A tractor's front axle rocks in two pivot blocks, 366 mm apart along the machine. Each block hangs under a cross-member of the frame, which is the part wanted here: 100 a year.

- Heights are from the pivot axis. The block's top face is at 145, and is 140 mm across the tractor and 40 along it.
- Two M16 bolts, 45 mm either side of the middle, come down into the block.
- The frame's side plates have their inner faces 285 mm either side of the middle.
- A deck closes the space above, at 250, but for a 40 mm hole over each bolt, through which it is put in and tightened.
- Upward load: 13.5 kN on each, with a factor of three for bumps.
- Both blocks must end up in line, although the frame pulls as it is welded.
- It sits in road dirt and water.

Alignment decides how this is made. A plate finished beforehand would move when the frame is welded. So it goes in as a laser-cut blank, 570 × 120 × 25 in S355, welded between the side plates. Then 1 mm is milled off a 160 mm wide pad on its underside, level with the other bearer's, and the two 16.5 mm holes are drilled. The pad reaches 10 mm past the block at each side.

Strength is checked at the bolt holes, where the plate is 24 thick and 103.5 wide. With the ends taken as free to turn, 6.75 kN × 240 mm = 1.62 kN m gives 163 MPa, under half of the steel's yield. A flat plate also leaves room under the deck for the bolt heads. It is painted with the frame.

The part in CadQuery (millimetres):

```python
"""Pivot bearer. z = 0 is the milled pad, 145 above the pivot axis."""

import cadquery as cq

SIDES = (-1, 1)
RAIL_Y = 285
BEARER_SIZE = (120, 25)
BEARER_PAD = 80
BLOCK_BOLTS = 45
SKIM = 1

faced = True

bearer = cq.Workplane("XY", origin=(0, 0, -SKIM)).box(
    BEARER_SIZE[0], 2 * RAIL_Y, BEARER_SIZE[1], centered=(True, True, False)
)
if faced:
    pad = cq.Workplane("XY", origin=(0, 0, -SKIM)).box(
        BEARER_SIZE[0], 2 * BEARER_PAD, SKIM, centered=(True, True, False)
    )
    bearer = (
        bearer.cut(pad)
        .faces(">Z")
        .workplane(origin=(0, 0, 0))
        .pushPoints([(0, side * BLOCK_BOLTS) for side in SIDES])
        .hole(16.5)
    )

result = bearer
```
